The plywood floor of a container-sized station has to be carried along both end walls. This part does that.

Requirements, measured from the flat inner face of the end wall's sill and from floor level:
- The sill's face reaches from floor level to 160 mm below it. The part is fixed to it along its length, between corner posts 2,114 mm apart.
- The floor boards are 25 mm thick and rest on the part.
- The next floor support begins 274 mm from the sill's face. An insulation board 225 mm wide and 80 mm thick hangs under the floor in between.
- A person's 1,200 N may stand right at the wall; the board spreads it over some 200 mm.
- Damp air and spray from below.
- 20 pieces a year.

A shelf along a steel wall can be an angle or a channel. I take a sawn S235 channel, 120 x 45 x 3 mm and 2,110 mm long, because its second flange stiffens the lower edge. It is welded with its web against the sill and painted afterwards. At 2,114 mm it would be exactly as long as the room between the corner posts, and have no play to go in, so it is sawn 4 mm shorter.

Its top lies 25 mm below floor level, so the boards finish flush. The lower edge is then at 145 mm, which leaves 15 mm of the sill's face for a weld. That weld runs unbroken, to keep spray out from behind the web, where no paint gets. A person on the flange's edge pulls the channel's upper edge off the sill with 1,200 x 45 / 120 = 450 N, so that edge is welded too: 30 mm in every 300 mm, in the groove that the channel's rounded corner leaves, and ground flush for the boards. The program draws that corner square. The rest of the groove and the 2 mm gap at each end of the channel are filled with paintable seam sealant, as spray would get in behind the web there too.

The 45 mm flange leaves 274 - 45 = 229 mm for the 225 mm insulation board. Under a person at the wall the board tilts and bears on the flange's edge, 42 mm from the web: 1,200 x 42 / (200 x 3² / 6) = 168 N/mm². S235 yields at 235 N/mm², so it carries that without ribs. The part has no holes, since nothing is screwed to it.

CAD program (build123d, mm):

```python
"""Floor ledger, stood on end: z runs along the sill, y is the distance from the sill's face, and x is the height from the channel's middle, which lies 85 mm below floor level."""

from build123d import *

WIDTH = 2438
CASTING = (162, 178, 118)  # ISO 1161
HALF_X = WIDTH / 2 - CASTING[0]
CROSS_MEMBER = (120, 45, 3)
X, Y, Z = Vector(1, 0, 0), Vector(0, 1, 0), Vector(0, 0, 1)
CUT = Mode.SUBTRACT


def at(x, y, z, up=Z, along=None):
    """The place whose z axis points along up and whose x axis points along along."""
    return Plane((x, y, z), x_dir=along or (Y if abs(up.X) > 0.9 else X), z_dir=up).location


def pins(d, length, starts, way=Z, mode=Mode.ADD):
    with Locations(*[at(*(*start, 0)[:3], up=way) for start in starts]):
        Cylinder(d / 2, length, align=(Align.CENTER, Align.CENTER, Align.MIN), mode=mode)


def holes(d, depth, starts, way=Z):
    if starts:
        pins(d, depth, starts, way, CUT)


def polygon(points, radius=0):
    with BuildSketch() as shape:
        area = sum(a[0] * b[1] - a[1] * b[0] for a, b in zip(points, [*points[1:], points[0]]))
        Polygon(*(points if area > 0 else points[::-1]), align=None)
        if radius:
            fillet(shape.vertices(), radius)
    return shape.sketch


def channel_profile(w, h, wall):
    return polygon([(-w / 2, 0), (w / 2, 0), (w / 2, h), (w / 2 - wall, h), (w / 2 - wall, wall), (wall - w / 2, wall), (wall - w / 2, h), (-w / 2, h)])


sketch = channel_profile(*CROSS_MEMBER)
length = 2 * HALF_X - 4  # 2 of play at each end, to go in between the corner posts
drilled = ()

with BuildPart() as piece:
    extrude(sketch, amount=length, dir=Z)
    for d, points in drilled:
        holes(d, length, points)

result = piece.part
```
